Under the rear of a robot's lift bridge, one lug on each side holds the pin by which the bridge hangs in a link. Take the pin's axis as datum.

The bridge's milled seat lies 27 above it, 14 wide, with M6 threads at 36 and 6 mm dowels at 48 to either side. The pin has a 30 mm seat and enters from the inboard side; its flat head is held by two M6 screws, 44 apart on a level line. The link's plane is 15 outboard of the lug's middle plane, and its near face is 4 from the lug. The distance from the lug's inboard face to the link's near face must be 15, since it sets the pin's side play.

In a hard stop each lug carries 2.6 kN. Make 600 a year.

The lug must be exact in thickness, bore and foot, and can be simple elsewhere. It is laser-cut from 12 mm S355 and faced on both sides to 11, which with the 4 mm gap makes the 15 that sets the pin's play.

An eye 56 wide surrounds the 30 bore and leaves room for the two M6 threads beside it. Two feet, 15 high, make the lug 112 long, so screws and dowels go straight up beside the eye.

The load acts 15 outside the middle plane: 2,600 x 15 = 39 N m. Just under the feet, where the bore leaves 38 of the width, that gives 39,000/(38 x 11²/6) = 51 MPa. Level with the pin, the bore and the two threads leave only 14. The pin's screwed head can bring the moment in as low as that, and all of it there would give 39,000/(14 x 11²/6) = 138 MPa, still well under the 355 MPa at which S355 yields. The load also tries to tip the lug about its outer edge: 2,600 x 9.5/5.5 = 4.5 kN, or 2.2 kN on each M6 screw, which their preload covers. The dowels fix the pin's position, so the screws only clamp.

The model, in build123d:

```python
"""Link lug. A rear lug; it holds the pin that hangs in a swing link."""

import math
from build123d import *

PY = (0, 1, 0)
CLEAR = {3: 3.4, 4: 4.5, 5: 5.5, 6: 6.6, 8: 9, 10: 11}  # clearance holes
LEAD_IN = 0.5
FACING = 1  # what is milled off rolled plate where a flange bears on it


def polar(r, angle, centre=(0, 0)):
    return centre[0] + r * math.cos(math.radians(angle)), centre[1] + r * math.sin(math.radians(angle))


def ring(r, count, start=0, centre=(0, 0)):
    return [polar(r, start + 360 * k / count, centre) for k in range(count)]


def pair(length, centre=(0, 0), angle=0):
    return ring(length / 2, 2, angle, centre)


PLATE = 12
SIDE_T = PLATE - FACING  # side walls, swing links and lugs are faced on both sides
PIVOT_Z = 122
EYE_R = 30
PIN_SCREWS = 44
PIN_SEAT_D = 30
DOWEL_D = 6
BRIDGE_Z = 148
SEAT_Z = BRIDGE_Z + FACING
LUG_L = 112
LUG_FOOT_H = 15
LUG_SCREWS = pair(72)
LUG_DOWELS = pair(96)


def outline(corners):
    """A closed outline through corners (u, v) or (u, v, radius)."""
    clockwise = sum(a[0] * b[1] - b[0] * a[1] for a, b in zip(corners, [*corners[1:], corners[0]])) < 0
    with BuildSketch(mode=Mode.PRIVATE) as shape:
        Polygon(*[c[:2] for c in corners[::-1 if clockwise else 1]], align=None)
        for u, v, r in (c for c in corners if len(c) > 2):
            fillet(shape.vertices().sort_by_distance((u, v, 0))[0], r)
    return shape.face()


def both_sides(corners, axis=0):
    """One half of an outline, and its image with that coordinate turned round."""
    return [*corners, *[tuple(-v if k == axis else v for k, v in enumerate(c)) for c in corners[::-1]]]


def hole_marks(d, places):
    """Circles for holes, taken out of the sketch that is open."""
    return [Pos(u, v) * Face(Wire.make_circle(d / 2)) for u, v in places]


def mouths(piece, *sizes):
    """The edges of the bores of these diameters, for their lead-in chamfers."""
    return [e for e in piece.edges().filter_by(GeomType.CIRCLE) if round(2 * e.radius, 2) in sizes and e.is_closed]


eye = EYE_R - 2
bore = PIN_SEAT_D
holes = hole_marks(6, pair(PIN_SCREWS))

top = SEAT_Z - PIVOT_Z
with BuildPart(mode=Mode.PRIVATE) as lug:
    with BuildSketch():
        add(outline(both_sides([(eye, -eye, 22), (eye, top - LUG_FOOT_H, 3), (LUG_L / 2, top - LUG_FOOT_H, 2), (LUG_L / 2, top)])))
        add(hole_marks(bore, [(0, 0)]) + holes, mode=Mode.SUBTRACT)
    extrude(amount=SIDE_T)
    chamfer(mouths(lug, bore), LEAD_IN)
    for d, places in ((CLEAR[6], LUG_SCREWS), (DOWEL_D, LUG_DOWELS)):
        with Locations(*[Plane((u, top, SIDE_T / 2), z_dir=PY) for u, _ in places]):
            Hole(d / 2)

result = lug.part
```
